- Joins the shank tube of an exoskeleton's left leg to a plate beside the boot, and is the lever for the ankle spring.
- Datum: ankle axis, at the tube's middle.
- Tube: 30 mm across, ending 10.5 mm below the axis. A bush through it is 31.8 mm long, for an 8 mm pin.
- The foot turns 15 degrees toes up and 20 down against the tube, with a firm stop at each end that doesn't dent the tube.
- Boot plate: upright face 31 mm inboard. M5 fastenings 20 mm ahead and 15 mm behind, 25 mm below the axis; and 25 mm ahead and 20 mm behind, 1 mm above it. The lower two are sleeve nuts, 7 mm across, that stand 2.5 mm out of the plate. From 31 mm below the axis down, the plate bends up to 5 degrees either way as the foot rolls.
- Spring rod: an eye 6 mm thick on a 6 mm pin, 38 mm behind the axis. It pulls up with 2400 N.
- The tube presses down with another 500 N.
- Dust and dry paths; two a year.

Rod and payload together put about 2900 N on the ankle pin, so the pin needs support on both sides of the tube. The bracket is a ring round the tube's end, milled from solid 7075, with a 32 mm gap that takes the bush with 0.2 mm to spare. The outboard wall is 5 mm thick. The inboard one is 15 mm and holds the pin's thread.

The ring stands out from the boot plate, so two 4 mm gussets run down from it to a 5 mm back plate. A pocket in the front one leaves it 2.5 mm thick inside its rim. The back's lowest 5 mm slope away from the boot plate by 0.5 mm, which leaves that room to bend. Two screws pass through that back; two more come from the boot's side into threads in the thick wall. The corners between back and gussets are cut to 5 mm, which clears the 9.5 mm heads of the first two by 0.25 mm, so that they lie flat. Corners of 6.5 mm, like the window's, would run 1.25 mm under these heads and lift them 0.12 mm at one edge.

The ring's front and rear edges are the stops. Each is cut to a 30.1 mm cylinder at the end angle, so the tube lies in a cradle and not on an edge that would dent it.

Two lugs carry the rod's pin, with a 6.4 mm slot for the eye. They stand close behind the ring, which leaves only 9 mm of overhang under the 2400 N.

The model, in FreeCAD:

```python
"""Ankle bracket left. The tube swings in its window, whose ends are bevelled to cradle it over a third of its girth at the stops; the rod hangs between the lugs at the rear."""

import math
import FreeCAD as App
import Part
from FreeCAD import Vector

ANKLE_RANGE = (-20, 15)
PITCH = {2.5: 0.45, 3: 0.5, 4: 0.7, 5: 0.8, 6: 1, 8: 1.25}
TUBE_D = 30
ANKLE_LEVER = 38
ANKLE_PIN, ROD_PIN = (8, 40, 6, 11, 13, 5.5), (6, 16, 5, 9.5, 10, 4.5)  # shoulder screws: shoulder and its length, thread and its length, head across and high
RING_X, RING_Z, RING_OUT, RING_IN, RING_LIP, WINDOW_Y = (-34, 29), (-13, 9), 21, -31, 3, 16
BACK_T, BACK_LOW, GUSSET_T, LUG_Y, LUG_R, LUG_SLOT = 5, -36, 4, (-18, 8), 7, 6.4
GUSSET_POCKET, GUSSET_POCKET_DEPTH = [(-26, 4), (-26, -29), (9, -8), (9, 4)], 1.5
BRACKET_SCREWS = [(x, -25) for x in (-20, 15)]
PLATE_SCREWS, PLATE_SCREW = [(x, 1) for x in (-25, 20)], (5, 12)  # countersunk, from the boot's side
SLEEVE_NUT = (7, 6, 11)  # countersunk, M5: shank, length, head
FLEXURE_TOP = -31
X, Y, Z = Vector(1, 0, 0), Vector(0, 1, 0), Vector(0, 0, 1)


def sin(a):
    return math.sin(math.radians(a))


def cos(a):
    return math.cos(math.radians(a))


def tan(a):
    return math.tan(math.radians(a))


def outline(runs, on):
    """A face whose edge joins runs of one point (a corner) or three (an arc) with lines."""
    edges = []
    for run, ahead in zip(runs, runs[1:] + runs[:1]):
        if len(run) == 3:
            edges.append(Part.Arc(*run).toShape())
        if (ahead[0] - run[-1]).Length > 1e-6:
            edges.append(Part.makeLine(run[-1], ahead[0]))
    face = Part.Face(Part.Wire(edges))
    face.Placement = on
    return face


def contour(*points, on):
    """A face through corners (x, y), or rounded (x, y, radius)."""
    runs = []
    for k, point in enumerate(points):
        here = Vector(point[0], point[1], 0)
        if len(point) == 2:
            runs.append([here])
            continue
        a, b = ((Vector(points[j % len(points)][0], points[j % len(points)][1], 0) - here).normalize() for j in (k - 1, k + 1))
        half, size = a.getAngle(b) / 2, point[2]
        reach = size / math.tan(half)
        runs.append([here + a * reach, here + (a + b).normalize() * (size / math.sin(half) - size), here + b * reach])
    return outline(runs, on)


def wrap(*circles, on):
    """A face whose edge runs anticlockwise round circles (x, y, radius); a negative radius is a hollow, 0 a sharp corner."""
    ways = [math.degrees(math.atan2(b[1] - a[1], b[0] - a[0]) + math.asin((a[2] - b[2]) / math.dist(a[:2], b[:2]))) - 90 for a, b in zip(circles, circles[1:] + circles[:1])]
    runs = []
    for k, (x, y, r) in enumerate(circles):
        start = ways[k - 1]
        turn = (ways[k] - start) % 360 - 360 * (r < 0)
        run = [Vector(x + r * cos(start + f * turn), y + r * sin(start + f * turn), 0) for f in (0, 0.5, 1)]
        runs.append(run if r else run[:1])
    return outline(runs, on)


def panel(x0, x1, y0, y1, r, on):
    return contour((x0, y0, r), (x1, y0, r), (x1, y1, r), (x0, y1, r), on=on)


def side_view(y):
    """The plane at y with sketch axes x and z."""
    return App.Placement(Vector(0, y, 0), App.Rotation(X, 90))


def front_view(x):
    """The plane at x with sketch axes y and z."""
    return App.Placement(Vector(x, 0, 0), App.Rotation(Vector(1, 1, 1), 120))


def level(z):
    return App.Placement(Vector(0, 0, z), App.Rotation())


def drilled(at, along, d, depth, through=True):
    """The tool for a plain hole; a blind one has the drill's point."""
    hole = Part.makeCylinder(d / 2, depth, at, along)
    if through:
        return hole
    return hole.fuse(Part.makeCone(d / 2, 0, d / 2 / tan(59), at + along * depth, along))


def tapped(at, along, m, depth, through=False):
    """The tool for a threaded hole, at the thread's major diameter."""
    thread = Part.makeCylinder(m / 2, depth, at, along)
    if through:
        return thread
    d = round(m - PITCH[m] + 0.001, 2 if m < 3 else 1)
    return thread.fuse(drilled(at, along, d, depth + 2 * PITCH[m], False))


CRADLE_D = TUBE_D + 0.1


def ankle_holes():
    holes = [drilled(Vector(x, RING_IN + BACK_T, z), -Y, SLEEVE_NUT[0], BACK_T) for x, z in BRACKET_SCREWS]
    holes += [tapped(Vector(x, RING_IN, z), Y, PLATE_SCREW[0], 10) for x, z in PLATE_SCREWS]
    for x, face, end, (d, length, m, *_) in ((0, RING_OUT, RING_IN, ANKLE_PIN), (ANKLE_LEVER, LUG_Y[1], LUG_Y[0], ROD_PIN)):
        holes += [drilled(Vector(x, face, 0), -Y, d, length, False), tapped(Vector(x, face - length, 0), -Y, m, face - length - end, True)]
    return holes


(front, rear), (low, top) = RING_X, RING_Z
bracket = contour((RING_IN, top), (RING_IN, FLEXURE_TOP), (RING_IN + 0.5, BACK_LOW), (RING_IN + BACK_T, BACK_LOW), (RING_OUT - 8, low, 10.5), (RING_OUT, low), (RING_OUT, top),
                  on=front_view(front)).extrude(X * (rear - front))
bracket = bracket.cut(contour(*((*at, 3.2) for at in GUSSET_POCKET), on=front_view(front)).extrude(X * GUSSET_POCKET_DEPTH))
bracket = bracket.common(contour((front, RING_IN), (rear, RING_IN), (rear, RING_OUT, 8), (front, RING_OUT, 8), on=level(BACK_LOW)).extrude(Z * (top - BACK_LOW)))
bracket = bracket.cut(panel(front + GUSSET_T, rear - GUSSET_T, RING_IN + BACK_T, RING_OUT + 20, 5, level(low)).extrude(Z * -50))  # its corners clear the screws' heads
bracket = bracket.cut(panel(front + GUSSET_T, rear - GUSSET_T, -WINDOW_Y, WINDOW_Y, 6.5, level(top - RING_LIP)).extrude(Z * -30))
bracket = bracket.cut(panel(-9, 9, -WINDOW_Y, WINDOW_Y, 2.6, level(top)).extrude(Z * -RING_LIP))
for angle in ANKLE_RANGE:
    bracket = bracket.cut(Part.makeCylinder(CRADLE_D / 2, 2 * top, Vector(0, 0, 0), Vector(-sin(angle), 0, cos(angle))))
lug = wrap((rear - 1, top, 0), (rear - 1, low - 2.5, 0), (rear, low - 2.5, 0), (rear + 6.5, low - 2, -6.5), (ANKLE_LEVER, 0, LUG_R), (ANKLE_LEVER + LUG_R - 4, top - 4, 4),
           on=side_view(LUG_Y[0])).extrude(Y * (LUG_Y[1] - LUG_Y[0]))
bracket = bracket.fuse(lug).removeSplitter()
bracket = bracket.cut(Part.makeBox(30, LUG_SLOT, 30, Vector(rear, -LUG_SLOT / 2, top - 30)))
for hole in ankle_holes():
    bracket = bracket.cut(hole)

# Handed pieces are drawn for the right leg, whose outboard is +y.
result = bracket.removeSplitter().mirror(Vector(0, 0, 0), Y)
Part.show(result)
```
